Fitters need to see the rubber spider of a drive coupling without taking its guard apart, and nobody may touch the coupling as it turns. Design the upright wall of that guard. It consists of two equal halves, 24 a year for 12 machines.

- Datum: the shaft's axis and the top of the base plate.
- Base plate: a half ring from radius 121 to 162 mm, with bolt heads from radius 138 mm outward.
- Top plate: its underside lies at height 340 mm, from radius 92 to 129 mm. The wall joins both plates.
- The coupling is 200 mm across and reaches from height 37 to 282 mm. Its spider lies between 142 and 177 mm.
- Speed 147 rpm.
- The halves are put on from opposite sides and must not jam against each other.
- Dry and dusty; the wall carries no load but a knock.

A half-round wall follows the coupling closely and is stiff though thin, so 2 mm of mild steel is enough. It stays dry inside the machine, and paint protects it. The laser cuts the flat sheet with its slots, which is then rolled to an inside radius of 123 mm. This leaves 23 mm round the coupling, keeps the wall clear of the bolt heads, and lets both plates reach past it for the welds.

For the view I cut nine upright slots, 160 x 6 mm, in the middle of the half. They run from height 90 to 250 mm, well past the spider both ways. A finger does not fit through 6 mm, and the coupling lies 25 mm behind the outer face. At 7° apart the slots leave strips 9 mm wide.

The wall covers 179°, not 180°. The two halves then meet with gaps of about 2 mm, which take up the tolerance of rolling.

CAD program (FreeCAD, mm):

```python
"""Guard shell."""

import FreeCAD as App
import Part
from FreeCAD import Vector

GUARD_R, GUARD_T, GUARD_H, GUARD_ARC = 123, 2, 340, 179  # two halves round the coupling
GUARD_SLOT, GUARD_SLOTS = (160, 6), range(62, 119, 7)  # to look at the spider


def make_guard_shell():
    origin, axis = Vector(0, 0, 0), Vector(0, 0, 1)
    outer = GUARD_R + GUARD_T

    section = Part.Face(Part.makePolygon([
        Vector(GUARD_R, 0, 0),
        Vector(outer, 0, 0),
        Vector(outer, 0, GUARD_H),
        Vector(GUARD_R, 0, GUARD_H),
        Vector(GUARD_R, 0, 0),
    ]))
    shell = section.revolve(origin, axis, GUARD_ARC).rotated(origin, axis, 90 - GUARD_ARC / 2)

    length, width = GUARD_SLOT
    r = width / 2
    low = GUARD_H / 2 - length / 2 + r
    high = GUARD_H / 2 + length / 2 - r
    a, b = Vector(outer, r, low), Vector(outer, r, high)
    c, d = Vector(outer, -r, high), Vector(outer, -r, low)
    profile = Part.Wire([
        Part.LineSegment(a, b).toShape(),
        Part.Arc(b, Vector(outer, 0, high + r), c).toShape(),
        Part.LineSegment(c, d).toShape(),
        Part.Arc(d, Vector(outer, 0, low - r), a).toShape(),
    ])
    slot = Part.Face(profile).extrude(Vector(-2 * GUARD_T, 0, 0))

    return shell.cut([slot.rotated(origin, axis, bearing) for bearing in GUARD_SLOTS])


result = make_guard_shell()
Part.show(result)
```
